Three microswitches sit on a steel bracket round a drive shaft. Each needs an insulating layer beneath it, so that neither its solder tags nor the wires on them can touch the steel.

Take the switch's centre line and the edge of its body on the button side as datum. The body is 19.8 mm wide and 9.5 mm deep. Two M2 screws pass through it into the bracket, 4.75 mm either side of the centre line and 6.6 mm from the edge. Three tags stand out 3.5 mm at the back, 2.2 mm above the body's underside.

A cam lobe on the shaft passes as close as 0.1 mm to the button-side edge. At one switch a screw head begins 10.5 mm beside the centre line. Two switches are fitted one way up and the third the other way. They are adjusted by shifting them a little under their screws.

It is a dry place at up to 40 °C. Yearly quantity: 60,000.

A flat piece of vulcanised fibre does this job. It insulates, bears the pressure of small screws and can be stamped from sheet without a mould. The pad is 1.6 mm thick.

It is 19.8 mm wide, like the switch. That leaves about 0.6 mm to the neighbouring screw head, so a wider pad would soon foul it. On the button side it ends 1 mm short of the body's edge, because the cam lobe passes 0.1 mm from that edge.

At the back it is longer than the switch. Body and tags take 9.5 + 3.5 = 13 mm from the datum edge, and the pad reaches to 14.5 mm. The extra 1.5 mm lies just beyond the tags, where a stray strand would otherwise reach the bracket.

The two holes are 3 mm for M2 screws, so the pad doesn't hinder the setting of the switch. They lie symmetrically about the centre line, and the same pad fits whichever way up the switch is mounted.

The holes also let the pad slip (3 − 2) / 2 = 0.5 mm toward the shaft, which would put an edge flush with the body up to 0.4 mm into the path of the cam lobe. That is why the button-side edge is set back 1 mm. The pad is 14.5 − 1 = 13.5 mm long and clears the lobe by at least 0.1 + 1 − 0.5 = 0.6 mm.

The model, in CadQuery:

```python
"""Switch pad. Insulates a microswitch and its tags from the bracket.

The switch's centre line is at X = 2.5, and the button-side edge of its body at Y = 1.6; the tags point to +Y.
"""

import cadquery as cq

MICRO = (19.8, 9.5, 6.4)
MICRO_OFFSET = 2.5
MICRO_PROUD = 1.6
MICRO_HOLES = (9.5, 6.6)
MICRO_PAD = 1.6
MICRO_SPOTS = [(MICRO_OFFSET + s * MICRO_HOLES[0] / 2, MICRO_PROUD + MICRO_HOLES[1]) for s in (-1, 1)]

length, hole = 13.5, 3
setback = 1  # from the body's edge: clears the cam lobe even if the pad slips on its screws
result = (
    cq.Workplane("XY")
    .center(MICRO_OFFSET, MICRO_PROUD + setback + length / 2)
    .rect(MICRO[0], length)
    .extrude(MICRO_PAD)
    .edges("|Z")
    .fillet(1)
    .cut(cq.Workplane("XY").pushPoints(MICRO_SPOTS).circle(hole / 2).extrude(MICRO_PAD))
)
```
